- Sliding member of a climbing arm: a hook on top, a winch rope at its foot.
- Datum: the outer tube's top edge, arm fully out. z runs up.
- A guide with a 26.2 mm square bore sits at z 0 to 25. A sliding shoe with a 25.9 mm square bore fits round the foot, z -66 to 0.
- Two hook plates, 25.4 apart, have 5.1 mm holes at z 655, 666, 678 and 689, alternately 5 mm ahead of and behind the axis.
- A 6 mm cross pin at z -52 holds the shoe on the foot, and the rope, which comes up the middle. A spring tape is fixed to the front face at z -28.
- The arm retracts 622 mm. A sheave then stands at z -694.
- Load: 500 N at the hook, 86 mm ahead of the axis; the rope can pull 1,680 N against the stop.
- Two a year, indoors.

The guide and the shoe both have square bores just over 25.4 mm, so 25.4 mm square tube fits them and can't twist. It slides in the guide; the shoe is pinned to its foot and slides with it in the outer tube. Its open end lets the rope in to the pin.

Hanging bends the tube by 500 N x 86 mm = 43 N m. With 1.6 mm walls the section modulus at the hook's rivets is about 1,100 mm³, which gives 39 MPa. 6061-T6 carries that easily, and a light tube is quicker to push out.

The rope pin bears on both walls: 1,680/(2 x 6 x 1.6) = 88 MPa at the winch's hardest pull. It sits 14 mm from the end, so the wall doesn't tear out.

At 763 mm long, the tube runs from the shoe's lower end to 8 mm above the top rivets, and stops 6 mm above the sheave when drawn in. It is sawn and jig-drilled. Each hook plate's four rivets are staggered to spread them across the face.

The model, in OpenSCAD:

```openscad
// Inner arm.
//
// z runs up from the tube's foot, which is z -66 in the brief; ahead is -y.
// The constants for the arm's and the hook's heights count from the floor, with the arm 22 out from fully drawn in.

$fn = 96;

INCH = 25.4;
THIN_WALL = 1.6;
RIVET_HOLE = 5.1;
LIFT_IN = -22;
LIFT_OUT = 600;
HOOK_BOTTOM = 985;
CAP_GUIDE = 25;
ARM_TOP = HOOK_BOTTOM + LIFT_IN - CAP_GUIDE;
SLIDER_L = 66;
ROPE_PIN_D = 6;
ROPE_PIN_UP = 14;
TAPE_RIVET_UP = 38;
INNER_BOTTOM = ARM_TOP - LIFT_OUT - SLIDER_L;
INNER_TOP = 1035;
HOOK_RIVETS = [[-5, 993], [5, 1004], [-5, 1016], [5, 1027]];

width = INCH;
depth = INCH;
wall = THIN_WALL;
length = INNER_TOP - INNER_BOTTOM;

module tube() {
    linear_extrude(length)
        difference() {
            square([width, depth], center = true);
            square([width - 2 * wall, depth - 2 * wall], center = true);
        }
}

// holes along x, through both side walls
module across() {
    rotate([90, 0, 90])
        linear_extrude(2 * width, center = true) {
            translate([0, ROPE_PIN_UP])
                circle(d = ROPE_PIN_D + 0.1);
            for (p = HOOK_RIVETS)
                translate([p[0], p[1] - INNER_BOTTOM])
                    circle(d = RIVET_HOLE);
        }
}

// hole along y, through the front and back walls
module through() {
    translate([0, 0, TAPE_RIVET_UP])
        rotate([90, 0, 0])
            cylinder(d = RIVET_HOLE, h = 2 * depth, center = true);
}

difference() {
    tube();
    across();
    through();
}
```
